The front of an outdoor patrol robot needs a cover over its loudspeaker and two ultrasonic rangers.

Datum: middle of the bumper plate's top, at the body's front wall; x forward, z up.
- The foot follows the plate: (125, ±128), (85, ±238), then back along the wings.
- Three mounting blocks, 30 mm wide and 16 mm high, are glued inside the front wall at y = 0 and 88 mm out along each slanted side.
- Rangers: 22 mm barrels at (112, ±161, 22), facing 20° outward from straight ahead.
- Loudspeaker: weatherproof, 66 mm across, centre at z = 38, its face at x = 48, looking forward. Sound must get out.
- Tyres start at y = 175. Their crowns reach x = 48 at y = 217, but the round shoulders stay behind x = 41 up to y = 190.
- Height up to 150 mm.
- Rain, sun, -20 to 45 °C.
- 200 a year, with a cheap tool.

A cover almost half a metre wide at 200 a year doesn't pay for an injection mould. I vacuum form it from 4 mm ABS over a raised tool, and it thins to about 2.8 mm. It is then trimmed, and painted against the sun.

Forming sets the shape. Upright walls lean at least 3° so that the shell leaves the tool, and outer edges are rounded to 7 mm so that the sheet isn't drawn too thin there. A central hump, 107 mm high, covers the loudspeaker. Toward the sides it falls away to low wings, whose backs are scooped out to clear the tyres.

The hump's sloping front has five slots, 70 × 4 mm and 22 mm apart, for the sound. They are routed after forming, and the rangers' 22.5 mm holes are drilled square to the leaning wall. The rim is trimmed 0.3 mm above the plate, so the shell stands on its blocks and not on an uneven edge.

CAD program (FreeCAD, mm):

```python
"""Nose."""

import FreeCAD as App
import Part
from FreeCAD import Vector
from math import cos, radians, sin, tan

PANEL_D = 22  # IEC 60947-5-1 panel hole, M22 x 1.5
NOSE_L, NOSE_FRONT_W, NOSE_W, NOSE_TIP, NOSE_WING = 125, 256, 476, 85, 58
NOSE_H, NOSE_BROW, NOSE_TOP, NOSE_TOP_W, NOSE_T, NOSE_DRAFT, NOSE_BLEND = 107, 42, 43, 144, 2.8, 3, 7
SLOT_PITCH, SLOT_L, SLOT_W = 22, 70, 4
SIGNS = (-1, 1)


def on_wing(s, along, z, lift=0):
    """On the slanted front of a bumper wing, counted from its inner end: the point and the way out."""
    way = Vector(NOSE_TIP - NOSE_L, s * (NOSE_W - NOSE_FRONT_W) / 2, 0).normalize()
    out = Vector(s * way.y, -s * way.x, 0)
    return Vector(NOSE_L, s * NOSE_FRONT_W / 2, z) + way * along + out * lift, out


NOSE_RANGERS = [on_wing(s, 36, 22, -22 * tan(radians(NOSE_DRAFT))) for s in SIGNS]


def both_sides(half):
    """An outline from its half at +y."""
    return [*half, *((x, -y) for x, y in half[::-1] if y)]


def inset(points, by):
    """The closed polyline moved to its left."""
    moved, count = [], len(points)
    for k, (x, y) in enumerate(points):
        point = Vector(x, y, 0)
        before = (point - Vector(*points[k - 1], 0)).normalize()
        after = (Vector(*points[(k + 1) % count], 0) - point).normalize()
        mitre = (before + after) * (1 / (1 + before.dot(after)))
        moved.append((x - by * mitre.y, y + by * mitre.x))
    return moved


def section(points, by, z):
    """The outline drawn in at height z, with arcs around its hollow corners."""
    corners, count = [], len(points)
    for k, (x, y) in enumerate(points):
        point = Vector(x, y, 0)
        before = (point - Vector(*points[k - 1], 0)).normalize()
        after = (Vector(*points[(k + 1) % count], 0) - point).normalize()
        n1, n2 = Vector(-before.y, before.x, 0), Vector(-after.y, after.x, 0)
        if before.cross(after).z < 0:
            ways = [n1, (n1 + n2).normalize(), n2]
        else:
            ways = [(n1 + n2) * (1 / (1 + n1.dot(n2)))]
        corners.append([Vector(x, y, z) + way * by for way in ways])
    edges = []
    for k, corner in enumerate(corners):
        if len(corner) == 3:
            edges.append(Part.Arc(*corner).toShape())
        edges.append(Part.LineSegment(corner[-1], corners[(k + 1) % count][0]).toShape())
    return Part.Wire(edges)


def drafted(lower, upper):
    """The solid between two sections, with true planes for its straight walls."""
    faces = []
    for face in Part.makeLoft([lower, upper], True, True).Faces:
        if not isinstance(face.Surface, (Part.Plane, Part.Cone)):
            points = [v.Point for v in face.OuterWire.OrderedVertexes]
            face = Part.Face(Part.makePolygon([*points, points[0]]))
        faces.append(face)
    solid = Part.Solid(Part.Shell(faces))
    if solid.Volume < 0:
        solid.reverse()
    return solid


def creases(part):
    """The edges where two faces meet at an angle."""
    found = []
    for edge in part.Edges:
        middle = edge.valueAt((edge.FirstParameter + edge.LastParameter) / 2)
        faces = [face for face in part.Faces if any(edge.isSame(e) for e in face.Edges)]
        normals = [face.normalAt(*face.Surface.parameter(middle)) for face in faces]
        if len(normals) == 2 and normals[0].dot(normals[1]) < 0.999:
            found.append(edge)
    return found


def behind(part, point, normal):
    """Keeps what lies behind a plane."""
    size = 2000
    front = Part.makeBox(size, size, size, Vector(-size / 2, -size / 2, 0))
    front.Placement = App.Placement(point, App.Rotation(Vector(0, 0, 1), normal)) * front.Placement
    return part.cut(front)


NOSE_PLAN = both_sides([(NOSE_L, NOSE_FRONT_W / 2), (NOSE_TIP, NOSE_W / 2), (NOSE_WING, NOSE_W / 2), (NOSE_WING, 170), (36, 156), (1, 112)])
NOSE_SLOPE = Vector(NOSE_H - NOSE_BROW, 0, NOSE_L - NOSE_TOP).normalize()
SLOTS = [App.Placement(Vector((NOSE_L + NOSE_TOP) / 2 - 7, k * SLOT_PITCH, (NOSE_H + NOSE_BROW) / 2 + 7 * NOSE_SLOPE.x / NOSE_SLOPE.z), App.Rotation(Vector(0, 0, 1), NOSE_SLOPE)) for k in range(-2, 3)]


def nose_body(wall):
    """The nose's outside, or with a wall its inside, down past the trim line."""
    low, flank, back = -10, Vector(0, 1, 1.1).normalize(), Vector(-1, -0.17, 0.12).normalize()
    foot, top = low + 5, NOSE_H - wall  # the hollow corners are sharp at low and open into cones above it
    draft = tan(radians(NOSE_DRAFT))
    plan = both_sides([*NOSE_PLAN[:2], (NOSE_WING - 14, NOSE_W / 2), (NOSE_WING - 14, 162), NOSE_PLAN[5]])

    # over the hump's flank and behind the wing
    scoop = Part.makeBox(NOSE_L + 10, NOSE_W, 2 * NOSE_H - low + 1, Vector(-10, 0, low - 1))
    scoop = behind(scoop, Vector(NOSE_TOP, NOSE_TOP_W / 2, NOSE_H) - flank * wall, flank * -1)
    scoop = behind(scoop, Vector(86, 116, 70) - back * wall, back * -1)
    valley = [
        e for e in scoop.Edges
        if 0 < e.CenterOfMass.x < NOSE_L - 1 and 1 < e.CenterOfMass.y < NOSE_W - 1 and low < e.CenterOfMass.z < NOSE_H
    ]
    scoop = scoop.makeFillet(10 + wall, valley)

    base = inset(plan, low * draft + wall)
    body = drafted(*[section(base, (z - low) * draft, z) for z in (foot, top)])
    body = behind(body, Vector(NOSE_L, 0, NOSE_BROW) - NOSE_SLOPE * wall, NOSE_SLOPE)
    brow = Vector(NOSE_L, NOSE_FRONT_W / 2, NOSE_BROW)
    corner = min((v.Point for v in body.Vertexes), key=lambda p: (p - brow).Length)
    for s in SIGNS:
        body = behind(body, Vector(corner.x, s * corner.y, corner.z), Vector(0.72, s * 0.22, 1))
    body = body.removeSplitter()
    across = [e for e in body.Edges if abs(e.CenterOfMass.z - top) < 0.01 and abs(e.CenterOfMass.y) < 0.01]
    body = body.makeFillet(30 - wall, [max(across, key=lambda e: e.CenterOfMass.x)])
    body = body.cut(scoop).cut(scoop.mirror(Vector(0, 0, 0), Vector(0, 1, 0))).removeSplitter()
    return body.makeFillet(NOSE_BLEND - wall, [e for e in creases(body) if e.CenterOfMass.z > foot + 0.1])


nose = nose_body(0).cut(nose_body(NOSE_T))
nose = behind(nose, Vector(0, 0, 0.3), Vector(0, 0, -1))  # it stands on its blocks

# the loudspeaker's grille
r, half = SLOT_W / 2, (SLOT_L - SLOT_W) / 2
depth = 2 * NOSE_T
slot = Part.Face(Part.Wire([
    Part.LineSegment(Vector(-half, -r, -depth), Vector(half, -r, -depth)).toShape(),
    Part.Arc(Vector(half, -r, -depth), Vector(half + r, 0, -depth), Vector(half, r, -depth)).toShape(),
    Part.LineSegment(Vector(half, r, -depth), Vector(-half, r, -depth)).toShape(),
    Part.Arc(Vector(-half, r, -depth), Vector(-half - r, 0, -depth), Vector(-half, -r, -depth)).toShape(),
])).extrude(Vector(0, 0, 2 * depth))
for place in SLOTS:
    nose = nose.cut(slot.transformed(place.toMatrix()))

for point, out in NOSE_RANGERS:
    axis = out * cos(radians(NOSE_DRAFT)) + Vector(0, 0, sin(radians(NOSE_DRAFT)))
    nose = nose.cut(Part.makeCylinder((PANEL_D + 0.5) / 2, 8, point + axis, axis * -1))

result = nose.removeSplitter()
Part.show(result)
```
